Each spring of a trampoline pulls on the bed through a small link, and this is that link. There are 84 on a trampoline, so 4.2 million a year.

- On the bed side, a webbing loop 25 mm wide and 1 mm thick is sewn round it. The loop must lie flat across its full width and not bunch up.
- On the other side hangs the spring's hook, of 3.2 mm wire. The hook's mouth is 8 mm wide, and the link has to pass through it.
- The pull is about 250 N when someone lands hard in the middle of the bed, and more when they land near this link. The hook should centre itself on the loop.
- The link swings in the loop with each jump, and must not chafe the webbing or let it escape.
- Outdoors, in rain.

The loop wants a straight bar and the hook wants a point to settle in, so the link is a triangle. Its bar is straight for 25 mm, the width of the webbing. Two sides slope at 55 degrees to a rounded tip that centres the hook.

The wire is 5 mm steel, which passes the hook's 8 mm mouth. If the bar is taken as free at its ends over 40 mm, with 250 N spread over the webbing, it bends with 1.7 N·m, or about 140 MPa. The steel yields at 355 MPa, which leaves room for about 600 N when someone lands close by.

All three corners have a 7.5 mm radius on the centre line, which leaves 5 mm inside: one wire diameter, gentle enough to form. At millions a year the rings are formed straight off the coil. The ends meet in the middle of the bar and are butt-welded, so there is no gap for the webbing to slip through. The rings are then tumbled and zinc coated.

The part in CadQuery (millimetres):

```python
"""V-ring. Butt-welded shut in the middle of its straight side."""

from math import cos, radians, sin, tan
import cadquery as cq

V_WIRE = 5
V_BEND_R = 7.5
V_HALF = 12.5
V_ANGLE = 55

# the bends are centred on the corners of a triangle
top = V_BEND_R + V_HALF * tan(radians(V_ANGLE))
dx = V_BEND_R * sin(radians(V_ANGLE))
dy = V_BEND_R * cos(radians(V_ANGLE))

centre_line = (
    cq.Workplane("XY")
    .moveTo(0, 0)
    .lineTo(V_HALF, 0)
    .tangentArcPoint((V_HALF + dx, V_BEND_R + dy), relative=False)
    .lineTo(dx, top + dy)
    .tangentArcPoint((-dx, top + dy), relative=False)
    .lineTo(-V_HALF - dx, V_BEND_R + dy)
    .tangentArcPoint((-V_HALF, 0), relative=False)
    .close()
)

result = cq.Workplane("YZ").circle(V_WIRE / 2).sweep(centre_line, transition="transformed")
```
